This is the chassis of a micro servo, 20 × 8.3 mm in outline between a bottom shell (seam at height 6.9 mm) and a top cover (seam at 15, inner room 7.1 wide, to be located within 0.02 a side); 1 mm screws pass at (9.05, ±3.2) and (−9.05, −3.2), and one from below ends at height 9.6 at (−2.6, 3.2). With X from the middle and heights from the flat bottom, it holds from below a 6 mm motor at X −6.05 (2.2 mm nose) and a 6.2 × 2.2 mm potentiometer at X 5.5, both up to 13.3, and from above two 0.8 mm gear pins at X 1.15 and −3.05, with gears starting at 15.3 and 14.4, plus the output's 1.37 mm journal at X 5.5 (15 N), all four axes true to 0.04. A 0.8 mm pin circling the output at radius 1.95, down to height 17.3, must stop ±90° from +X under 31 N, beside 6.7 mm wheels on the X 1.15 pin. The piece also locates the bottom shell, whose room is 7.1 wide too, within 0.1 a side, and shuts into it a 9.3 × 6.8 mm circuit board, which lies with its middle at X 3.25 from height 5.1 to 5.9; 200,000 a year, used dry.

Parts enter from both sides, so a deck from 13.3 to 14 mm divides the piece. I mould it in PA6. Our moulding alone will not put four axes within 0.04 mm, so they are cored small and reamed from above in one jig.

Eight crush ribs in a 3 mm deep collar centre the motor and leave room for adhesive between them. The pins press into 0.78 mm holes in raised pads, which also carry the gears. The journal's boss rises to the cover's seam, with a chamfered mouth to take thrust.

Lips 1.8 mm high at the motor's end and a wall round the output pilot the cover. That wall is also the stop: the pin's slot narrows at its ends to 0.9 mm rounds that cradle the pin, so 31 N is spread over a curved face. Behind each end a buttress fills the nook beside the wheels, 0.2 mm clear of them.

The model, in FreeCAD:

```python
"""Middle frame."""

import math
import FreeCAD as App
import Part
from FreeCAD import Vector

OUTPUT_X = 5.5
PIN_A_X = 1.15  # the gear pin next to the output
PIN_B_X = -3.05  # the gear pin next to the motor
MOTOR_X = -6.05
SWING = 90  # degrees each way to the stops; pulses of 1 to 2 ms command 45, and the widest pulses 80
LENGTH, THICK, CORNER_R = 20, 8.3, 0.6
WALL = 0.6
DRAFT = 0.6  # degrees
SEAM_BREAK = 0.08
MAIN_SEAM_Z = 6.9
COVER_SEAM_Z = 15
ROOM_L, ROOM_W = LENGTH - 2 * WALL, THICK - 2 * WALL
ROOM_R = 0.2
LIP_PLAY = 0.1  # a side, between the frame's tongues and the bottom shell
PILOT_PLAY = 0.02  # a side, between the cover and the frame's lips and stop wall, which keep the gear pins upright
STACK_PLAY = 0.2  # along Z, for what lies between two mouldings
CRUSH_RIBS, CRUSH_RIB_R, CRUSH, SEAT_PLAY = 8, 0.4, 0.08, 0.1  # ribs centre the motor, and adhesive between them holds it; on the diameter
ENTRY, LEAD_IN = 0.3, 0.15  # chamfers on what goes together unseen, and on its thin-walled counterpart
SCREW_CLEAR_D, SCREW_PILOT_D, SCREW_GRIP, PILOT_SPARE = 1.1, 0.8, 2.7, 0.6
POST_R = 1.05  # plastic round each screw
UPPER_SCREWS = [(9.05, -3.2), (9.05, 3.2)]
CORNER_SCREW, SIDE_SCREW = (-9.05, -3.2), (-2.6, 3.2)
DECK_LOW_Z, DECK_Z = 13.3, 14
LIP_H = 1.8  # the lips enter the cover before the gear pins do
COLLAR_H, POT_GLUE = 3, 0.05
PINION_HOLE_D = 2.22  # pilots the motor's nose, and passes its pinion
PAD_R = 1
DECK_RELIEF = 0.1  # under the first wheel, whose gate's scar then has 0.5 of room
JOURNAL_BORE_D, JOURNAL_BOSS_R, JOURNAL_Z = 1.4, 1.3, COVER_SEAM_Z  # the output's lower bearing; its chamfered mouth takes the thrust
STOP_SLOT_W, STOP_LUG_Y, STOP_BUTTRESS_X = 0.9, 1.6, 3
RIB_L, RIB_T = 1, 0.65
SHELL_GATE, COVER_GATE, GATE_RELIEF_R, GATE_RELIEF_DEEP = (8.4, 2.55), (9.1, 1.7), 0.45, 0.5  # reliefs for the shells' gate scars, so that the seams close
MOTOR_D = 6
FIRST_WHEEL = (0.15, 29, -0.4)
WHEEL = (0.2, 32, -0.35)
GEAR_PIN_D = 0.8
PIN_FOOT_D = 0.78
PIN_A_Z = 13.9
PIN_B_Z = DECK_LOW_Z
GEAR_1_Z, GEAR_2_Z = 14.4, 15.3
OUTPUT_GEAR_Z = 18.9
STOP_WALL_Z = OUTPUT_GEAR_Z - STACK_PLAY
STOP_PIN_L = 3
STOP_PIN_R = 1.95
STOP_PIN_SUNK = 1.4
POT_D, POT_H, POT_TAB_W, POT_TAB_OUT = 6.2, 2.2, 3.4, 4.2
BOARD_L = 9.3
BOARD_T = 0.8
BOARD_X, BOARD_Z = 3.25, 5.1
SLOPE = math.tan(math.radians(DRAFT))
LIP_R = ROOM_W / 2 - LIP_PLAY
POT_WAY_R = POT_D / 2 + 2 * POT_GLUE + ENTRY
RIB_XS = [BOARD_X - (BOARD_L - RIB_L) / 2, BOARD_X + (BOARD_L - RIB_L) / 2]
FRAME_SEATS = [(PIN_A_X, PIN_FOOT_D, GEAR_2_Z, PIN_A_Z), (PIN_B_X, PIN_FOOT_D, GEAR_1_Z, PIN_B_Z)]
FRAME_BORES = [(MOTOR_X, PINION_HOLE_D, DECK_Z, DECK_LOW_Z), (OUTPUT_X, JOURNAL_BORE_D, JOURNAL_Z, DECK_LOW_Z)]
Z_AXIS = Vector(0, 0, 1)
WAYS = [Vector(1, 0, 0), Vector(0, 1, 0), Vector(-1, 0, 0), Vector(0, -1, 0)]


def tip_d(gear):
    module, teeth, shift = gear
    return module * (teeth + 2 + 2 * shift)


def drafted(parting, low, high):
    """Two levels, each with how far the mould's draft has moved the sides in from their plan at the parting."""
    return [(z, (z - parting) * SLOPE) for z in (low, high)]


def outward(levels):
    """The same levels for what stands in a room, or is cut from a wall, and so widens."""
    return [(z, -inset) for z, inset in levels]


def rise(outline, levels):
    """A solid through the outlines at these levels."""
    wires = [outline(z, inset) for z, inset in levels]
    if len({inset for z, inset in levels}) == 1:
        return Part.Face(wires[0]).extrude(Vector(0, 0, levels[-1][0] - levels[0][0]))
    return Part.makeLoft(wires, True, True)


def block(x0, x1, y0, y1, levels, r_low=0, r_high=0):
    """A block with these sides; r_low rounds its corners at y0, and r_high those at y1."""

    def outline(z, inset):
        left, right, front, back = x0 + inset, x1 - inset, y0 + inset, y1 - inset
        corners = [(left, front, r_low), (right, front, r_low), (right, back, r_high), (left, back, r_high)]
        turns = []
        for i, (x, y, r) in enumerate(corners):
            r = r - inset if r else 0
            corner, into, out = Vector(x, y, z), WAYS[i - 1], WAYS[i]
            middle = corner + (out - into) * (r * (1 - math.sqrt(0.5)))
            turns.append((r, corner - into * r, middle, corner + out * r))
        edges = []
        for i, (r, start, middle, end) in enumerate(turns):
            if r:
                edges.append(Part.Arc(start, middle, end).toShape())
            edges.append(Part.LineSegment(end, turns[(i + 1) % 4][1]).toShape())
        return Part.Wire(edges)

    return rise(outline, levels)


def disc(x, radius, levels, y=0):
    (low, inset_low), (high, inset_high) = levels
    if inset_low == inset_high:
        return Part.makeCylinder(radius - inset_low, high - low, Vector(x, y, low))
    return Part.makeCone(radius - inset_low, radius - inset_high, high - low, Vector(x, y, low))


def half_turn(shape, x):
    return shape.rotated(Vector(x, 0, 0), Z_AXIS, 180)


def ribbed_seat(x, d, mouth, length):
    """An undrafted seat up from its mouth, with crush ribs that grip a part of this diameter."""
    axis = Vector(x, 0, mouth)
    rib = Part.makeCylinder(CRUSH_RIB_R, length, axis + Vector((d - CRUSH) / 2 + CRUSH_RIB_R, 0, 0))
    ribs = [rib.rotated(axis, Z_AXIS, i * 360 / CRUSH_RIBS) for i in range(CRUSH_RIBS)]
    seat = Part.makeCylinder((d + SEAT_PLAY) / 2, length, axis).cut(ribs)
    return seat.rotated(axis, Z_AXIS, 180 / CRUSH_RIBS)


def funnel(x, z, d, size, way):
    """A lead-in at the mouth of a round hole that runs up (1) or down (-1) from there."""
    return Part.makeCone(d / 2 + size, d / 2 - size, 2 * size, Vector(x, 0, z), Vector(0, 0, way))


def post(screw, levels):
    """The plastic round a screw, joined fully to the walls next to it."""
    x, y = screw
    out_x = math.copysign(POST_R, x) if abs(x) + POST_R > ROOM_L / 2 else 0
    x, y = x + out_x, y + math.copysign(POST_R, y)
    half_l, half_w = POST_R + abs(out_x), 2 * POST_R
    r_low, r_high = (WALL, 0) if y > 0 else (0, WALL)
    return block(x - half_l, x + half_l, y - half_w, y + half_w, levels, r_low, r_high)


def gear_room(inset, levels):
    """The room over the deck: round about the output, so that the stop wall pilots the cover."""

    def outline(z, narrowed):
        half = ROOM_W / 2 - inset - narrowed
        left = -ROOM_L / 2 + inset + narrowed
        # The rounded corner of the post in the room's corner
        x = CORNER_SCREW[0] + POST_R - WALL + inset
        y = CORNER_SCREW[1] + POST_R - WALL + inset
        r = WALL + narrowed
        diagonal = r * math.sqrt(0.5)
        start, end = Vector(OUTPUT_X, -half, z), Vector(OUTPUT_X, half, z)
        post_start, post_end = Vector(x, y + r, z), Vector(x + r, y, z)
        far_back, far_front = Vector(left, half, z), Vector(left, y + r, z)
        near_front = Vector(x + r, -half, z)
        return Part.Wire([
            Part.Arc(start, Vector(OUTPUT_X + half, 0, z), end).toShape(),
            Part.LineSegment(end, far_back).toShape(),
            Part.LineSegment(far_back, far_front).toShape(),
            Part.LineSegment(far_front, post_start).toShape(),
            Part.Arc(post_start, Vector(x + diagonal, y + diagonal, z), post_end).toShape(),
            Part.LineSegment(post_end, near_front).toShape(),
            Part.LineSegment(near_front, start).toShape(),
        ])

    return rise(outline, levels)


def lips(levels):
    wall = block(-LENGTH / 2, MOTOR_X, -THICK / 2, THICK / 2, levels)
    return wall.cut(gear_room(LIP_PLAY + WALL, outward(levels)))


def stop_wall(levels):
    """A wall round the stop pin's slot, which narrows to round ends that cradle the pin; behind each end a buttress fills the nook beside the wheels."""
    slack = (STOP_SLOT_W - GEAR_PIN_D) / 2 + (OUTPUT_GEAR_Z + STOP_PIN_SUNK - STOP_PIN_L - COVER_SEAM_Z) * SLOPE
    half = math.radians(SWING) - slack / STOP_PIN_R
    cuts = outward(levels)
    wall = block(STOP_BUTTRESS_X, LENGTH / 2, -THICK / 2, THICK / 2, levels)
    wheel_room = disc(PIN_A_X, tip_d(WHEEL) / 2 + STACK_PLAY, cuts)
    lug_room = block(0, OUTPUT_X, -STOP_LUG_Y, STOP_LUG_Y, cuts)
    end_x, end_y = OUTPUT_X + STOP_PIN_R * math.cos(half), STOP_PIN_R * math.sin(half)
    ends = [disc(end_x, STOP_SLOT_W / 2, cuts, y) for y in (-end_y, end_y)]
    swept_x = OUTPUT_X + STACK_PLAY
    swept = half_turn(disc(swept_x, STOP_PIN_R + STOP_SLOT_W / 2 + PILOT_PLAY, cuts), swept_x)
    swept = swept.common(block(OUTPUT_X, LENGTH, -THICK, THICK, cuts))
    return wall.cut([wheel_room, lug_room, *ends, swept])


def pilot_wall(wall, top):
    """As much of a wall as fits the cover's room, from the deck up, with a lead-in along its top."""
    room = gear_room(PILOT_PLAY, [
        (COVER_SEAM_Z, 0),
        (top - ENTRY, (top - ENTRY - COVER_SEAM_Z) * SLOPE),
        (top, (top - COVER_SEAM_Z) * SLOPE + ENTRY),
    ])
    base = [(DECK_Z, 0), (COVER_SEAM_Z, 0)]
    upper = wall(drafted(COVER_SEAM_Z, COVER_SEAM_Z, top)).common(room)
    return upper.fuse(wall(base).common(gear_room(0, base)))


# The case, with both seams' edges broken, from two overlapping halves
case_h = COVER_SEAM_Z - MAIN_SEAM_Z
case_levels = [
    (MAIN_SEAM_Z, SEAM_BREAK),
    (MAIN_SEAM_Z + SEAM_BREAK, SEAM_BREAK * SLOPE),
    (COVER_SEAM_Z - SEAM_BREAK, (case_h - SEAM_BREAK) * SLOPE),
    (COVER_SEAM_Z, case_h * SLOPE + SEAM_BREAK),
]
half_case = block(-LENGTH / 2, LENGTH / 2, -THICK / 4, THICK / 2, case_levels, r_high=CORNER_R)
frame = half_case.fuse(half_turn(half_case, 0)).removeSplitter()

# Under the deck: a collar for the motor and a keyed pocket for the potentiometer
room_levels = drafted(MAIN_SEAM_Z, MAIN_SEAM_Z, DECK_LOW_Z)
standing = outward(room_levels)
posts = [post(screw, standing) for screw in [*UPPER_SCREWS, CORNER_SCREW, SIDE_SCREW]]
# Four ribs on the broad walls, at the board's corners; each runs into a post or toward the motor
pot_way = disc(OUTPUT_X, POT_WAY_R, room_levels)
ribs = []
for x, run in zip(RIB_XS, (-WALL, WALL)):
    for y in (-THICK / 2, THICK / 2):
        middle, half_l, half_w = x + run / 2, (RIB_L + WALL) / 2, WALL + RIB_T
        rib = block(middle - half_l, middle + half_l, y - half_w, y + half_w, standing)
        ribs.append(rib.cut(pot_way))
collar_levels = outward(drafted(MAIN_SEAM_Z, DECK_LOW_Z - COLLAR_H, DECK_LOW_Z))
collar = [
    half_turn(disc(MOTOR_X, MOTOR_D / 2 + WALL, collar_levels), MOTOR_X),
    block(-LENGTH, MOTOR_X + MOTOR_D / 2, -THICK, THICK, collar_levels),
]
pocket_levels = outward(drafted(MAIN_SEAM_Z, DECK_LOW_Z - POT_H, DECK_LOW_Z))
pocket = block(OUTPUT_X - POT_D / 2, LENGTH, -THICK, THICK, pocket_levels)
room = block(-ROOM_L / 2, ROOM_L / 2, -ROOM_W / 2, ROOM_W / 2, room_levels, r_high=ROOM_R)
frame = frame.cut(room.cut([*posts, *ribs, *collar, pocket]))

motor_mouth = DECK_LOW_Z - COLLAR_H
frame = frame.cut(ribbed_seat(MOTOR_X, MOTOR_D, motor_mouth, COLLAR_H))
frame = frame.cut(Part.makeCone(MOTOR_D / 2 + LEAD_IN, MOTOR_D / 2 - CRUSH, 2 * LEAD_IN, Vector(MOTOR_X, 0, motor_mouth)))

pot_mouth = DECK_LOW_Z - POT_H
pot = Part.makeCylinder(POT_D / 2 + POT_GLUE, POT_H, Vector(OUTPUT_X, 0, pot_mouth))
tab_w = POT_TAB_W + 2 * POT_GLUE
tab = Part.makeBox(POT_TAB_OUT, tab_w, POT_H, Vector(OUTPUT_X - POT_TAB_OUT, -tab_w / 2, pot_mouth))
frame = frame.cut([half_turn(pot, OUTPUT_X), tab])
frame = frame.cut(half_turn(funnel(OUTPUT_X, pot_mouth, POT_D + 2 * POT_GLUE, ENTRY, 1), OUTPUT_X))

# The ribs run on as tongues, which locate the bottom shell and shut the board in
tongue_z = BOARD_Z + BOARD_T + STACK_PLAY
between_w = ROOM_W - 2 * RIB_T
between_tongues = [
    Part.makeBox(LENGTH, between_w, MAIN_SEAM_Z, Vector(-LENGTH / 2, -between_w / 2, 0)),
    Part.makeCylinder(POT_WAY_R, MAIN_SEAM_Z, Vector(OUTPUT_X, 0, 0)),
]
tongues = []
for x in RIB_XS:
    tongue = Part.makeBox(RIB_L, 2 * LIP_R, MAIN_SEAM_Z - tongue_z, Vector(x - RIB_L / 2, -LIP_R, tongue_z))
    low_edges = [
        e for e in tongue.Edges
        if abs(e.CenterOfMass.z - tongue_z) < 1e-6 and abs(abs(e.CenterOfMass.y) - LIP_R) < 1e-6
        and abs(e.CenterOfMass.x - x) < 1e-6
    ]
    tongues.append(tongue.makeChamfer(ENTRY, low_edges).cut(between_tongues))
frame = frame.fuse(tongues)

# Over the deck: lips and the stop wall, which locate the cover, and a thrust pad round each gear pin
frame = frame.cut(gear_room(LIP_PLAY, [(DECK_Z, 0), (COVER_SEAM_Z, 0)]))
frame = frame.fuse([pilot_wall(lips, COVER_SEAM_Z + LIP_H), pilot_wall(stop_wall, STOP_WALL_Z)])
frame = frame.cut(Part.makeCylinder(tip_d(FIRST_WHEEL) / 2, DECK_RELIEF, Vector(PIN_B_X, 0, DECK_Z - DECK_RELIEF)))
for x, d, top, foot in FRAME_SEATS:
    frame = frame.fuse(Part.makeCylinder(PAD_R, top - DECK_Z + DECK_RELIEF, Vector(x, 0, DECK_Z - DECK_RELIEF)))
    frame = frame.cut(Part.makeCylinder(d / 2, top - foot, Vector(x, 0, foot)))
    frame = frame.cut(funnel(x, top, d, LEAD_IN, -1))

# The output's journal, in a boss that a rib ties to the ends of the stop wall
boss = Part.makeCylinder(JOURNAL_BOSS_R, JOURNAL_Z - DECK_Z, Vector(OUTPUT_X, 0, DECK_Z))
tie = Part.makeBox(
    JOURNAL_BOSS_R - ENTRY, 2 * (LIP_R - WALL), JOURNAL_Z - DECK_Z,
    Vector(OUTPUT_X - JOURNAL_BOSS_R + ENTRY, -LIP_R + WALL, DECK_Z),
)
frame = frame.fuse([boss, tie])
for x, d, top, low in FRAME_BORES:
    frame = frame.cut(Part.makeCylinder(d / 2, top - low, Vector(x, 0, low)))
frame = frame.cut(funnel(MOTOR_X, DECK_LOW_Z, PINION_HOLE_D, LEAD_IN, 1))
frame = frame.cut(funnel(OUTPUT_X, JOURNAL_Z, JOURNAL_BORE_D, ENTRY, -1))

for x, y in [*UPPER_SCREWS, CORNER_SCREW]:
    frame = frame.cut(Part.makeCylinder(SCREW_CLEAR_D / 2, COVER_SEAM_Z - MAIN_SEAM_Z, Vector(x, y, MAIN_SEAM_Z)))
frame = frame.cut(Part.makeCylinder(SCREW_PILOT_D / 2, SCREW_GRIP + PILOT_SPARE, Vector(*SIDE_SCREW, MAIN_SEAM_Z)))
for (x, y), z in ((SHELL_GATE, MAIN_SEAM_Z), (COVER_GATE, COVER_SEAM_Z)):
    frame = frame.cut(Part.makeCylinder(GATE_RELIEF_R, 2 * GATE_RELIEF_DEEP, Vector(x, y, z - GATE_RELIEF_DEEP)))

result = frame.removeSplitter()
Part.show(result)
```
